A side brush arm pivots up and down between two steel cheeks that stand 25.4 mm apart. The arm itself is only a 9.53 mm plate, too thin to hold a pivot steady, so it needs a boss round the pin. The hole in the plate will be cut to suit your part.

Two flanged bronze bushes go in, one from each end. Their seat is 14 mm in diameter. Each has a flange 20 mm across and 2 mm thick, and an 8 mm long body behind it. The flanges run against the cheeks and need a little play.

The lifting actuator can load the pivot with 750 N. Water and grit are normal here. The yearly need is 400.

Length follows from the gap. Two 2 mm flanges and a 21 mm boss make 25 mm, which leaves 0.4 mm between the cheeks. The bush bodies fill 16 of the 21 mm, and the 5 mm between them can hold grease.

The outside is 25 mm. That backs the 20 mm flanges fully and leaves a 5.5 mm wall, enough to weld to the arm without burning through.

It is turned from S235, which welds readily to the arm plate, with a 14 mm bore right through and 0.5 mm chamfers that start the bushes. Welding will still pull the bore slightly out of round, so it is first turned to only 13.7 mm, and the last 0.3 mm is reamed out to the drawn 14 mm after the boss is in the arm. Only then are the bushes pressed in. At 750 N the steel is hardly loaded; the boss is there for alignment.

CAD program (FreeCAD, mm):

```python
"""Arm boss."""

import FreeCAD as App
import Part
from FreeCAD import Vector

SMALL_BUSH = (10.1, 14, 20, 10)
ARM_BOSS_L = 21

outside = Part.makeCylinder(25 / 2, ARM_BOSS_L)
inside = Part.makeCylinder(SMALL_BUSH[1] / 2, ARM_BOSS_L)
edge = 0.5

piece = outside.cut(inside)

# every corner is chamfered, at the bore and at the outside
rims = [e for e in piece.Edges if isinstance(e.Curve, Part.Circle)]
piece = piece.makeChamfer(edge, rims)

result = piece
Part.show(result)
```
